A 48-litre hydraulic tank has a hand hole in its lid for cleaning. The hole needs a firm rim to which the cover can be screwed and sealed again and again.

From the hole's centre:

- The lid is 3 mm mild steel with a 120 mm round hole. Its nearest edge is 92 mm away; the nearest fitting begins at 130 mm.
- The cover is 3 mm sheet on a rubber gasket that is 1.7 mm thick when tightened.
- It is held by six M6 × 12 screws on a 145 mm circle.
- The tank is vented, so there is only splashing oil at up to about 80 °C.
- No oil may creep out along the screws, and no chips may fall in when they are undone.

60 tanks a year.

The 3 mm lid is too thin to thread and would bow between screws. A flat ring on top of it gives thread and stiffness. It is laser cut from 8 mm S235, drilled and tapped, welded to the lid with a tight MAG seam all round the bore, where the two edges lie flush, then powder coated with threads and seat masked.

The bore is 120 mm like the lid's, so the hand hole keeps its full size. The outside is 170 mm, which puts the 145 mm screw circle in the middle of the rim with 12.5 mm on either side, and stays 7 mm inside the lid's edge.

After cover and gasket, 7.3 mm of each screw is left, and 8 mm of ring holds all of it. The threads go right through the ring but end on the lid, which closes them from below. That keeps chips out of the oil. What keeps the oil from the screws is the seam round the bore: with a weld at the outside alone, oil would creep between ring and lid into the threads and out along the screws.

The model, in OpenSCAD:

```openscad
// Tank ring.

$fn = 192;

clean_out_d = 170;
clean_out_bore = 120;
clean_out_pcd = 145;
clean_out_t = 8;

hole = 6;
bolts = 6;

module holes(count, pcd, d) {
    for (k = [0 : count - 1])
        rotate(360 * k / count)
            translate([pcd / 2, 0])
                circle(d = d);
}

module flange(outside, bore, t) {
    linear_extrude(height = t)
        difference() {
            circle(d = outside);
            circle(d = bore);
            holes(bolts, clean_out_pcd, hole);
        }
}

flange(clean_out_d, clean_out_bore, clean_out_t);
```
